A disc turning at 72 rpm on a fixed stem switches helium to our cold head. Heights count from the stem's hard-anodised face.

The face has two 4 mm ports, opposite each other 6.5 mm from the axis, and a 6 mm return hole in the centre. Both ports must open to the supply gas around the disc, then, a quarter turn later, to the return hole, and never to both. Each turn gives two cycles.

The motor shaft, 6.35 mm, ends 14.4 mm up. A cross pin through it, 18 mm long and 2.9 mm thick at its ends, sits at 18 mm. A 6 mm spring with a fitted length of 7.4 mm pushes between shaft end and disc. The surrounding bore is 30 mm.

Supply is 22 bar, return 8 bar. Together with the spring this presses the disc down with an estimated 250 N. The motor gives 0.8 N m. It runs dry for 8,000 hours. Volume: 400 a year.

Running dry for 8,000 hours settles the material: polyimide filled with 15% MoS2, turned, with the sealing face fine-turned last.

Two notches 4 mm wide, open at the rim, admit supply gas to the ports. At right angles to them a closed slot joins both ports to the centre hole. Between one opening and the next, about 16° of turn keeps the ports shut. The slot reaches 8.5 mm from the axis, so a 20 mm disc leaves a 1.5 mm sealing land outside it.

The face keeps about 203 mm² of land: 250 / 203 = 1.2 MPa. At an assumed friction of 0.25 the drag is 250 N x 0.25 x 7.5 mm = 0.47 N m, which the motor can turn. This is still to be tested.

The disc floats. Its 6.5 mm bore takes shaft and spring, with the floor at 7 mm. The pin drives it through slots 3.1 mm wide and 6 mm deep, and sits at mid-depth, so the disc can follow its own wear.

The part in FreeCAD (millimetres):

```python
"""Valve disc."""

import FreeCAD as App
import Part
from FreeCAD import Vector

EDGE = 0.5
VALVE_PORT = 4
VALVE_PORT_R = 6.5
EXHAUST_D = 6
DISC_D, DISC_H, DISC_PORT_DEPTH, DISC_FLOOR, DISC_BORE, DRIVE_SLOT = 20, 21, 5, 7, 6.5, (3.1, 6)


def port_slot(length):
    """Slot along x, centred on the origin, with its end centres length apart."""
    x, r = length / 2, VALVE_PORT / 2
    wire = Part.Wire([
        Part.LineSegment(Vector(-x, -r, 0), Vector(x, -r, 0)).toShape(),
        Part.Arc(Vector(x, -r, 0), Vector(x + r, 0, 0), Vector(x, r, 0)).toShape(),
        Part.LineSegment(Vector(x, r, 0), Vector(-x, r, 0)).toShape(),
        Part.Arc(Vector(-x, r, 0), Vector(-x - r, 0, 0), Vector(-x, -r, 0)).toShape(),
    ])
    return Part.Face(wire).extrude(Vector(0, 0, DISC_PORT_DEPTH))


disc = Part.makeCylinder(DISC_D / 2, DISC_H)
disc = disc.cut(Part.makeCylinder(DISC_BORE / 2, DISC_H - DISC_FLOOR, Vector(0, 0, DISC_FLOOR)))

# both round edges of the top face
rims = [e for e in disc.Edges if abs(e.CenterOfMass.z - DISC_H) < 1e-3]
disc = disc.makeChamfer(EDGE, rims)

# exhaust
exhaust = port_slot(2 * VALVE_PORT_R).fuse(Part.makeCylinder(EXHAUST_D / 2, DISC_PORT_DEPTH))
exhaust = exhaust.removeSplitter().rotated(Vector(0, 0, 0), Vector(0, 0, 1), 90)
disc = disc.cut(exhaust)

# inlets
for side in (1, -1):
    disc = disc.cut(port_slot(DISC_D).translated(Vector(side * (VALVE_PORT_R + DISC_D / 2), 0, 0)))

drive_slot = Part.makeBox(2 * DISC_D, DRIVE_SLOT[0], 2 * DRIVE_SLOT[1],
                          Vector(-DISC_D, -DRIVE_SLOT[0] / 2, DISC_H - DRIVE_SLOT[1]))
disc = disc.cut(drive_slot)

result = disc.removeSplitter()
Part.show(result)
```
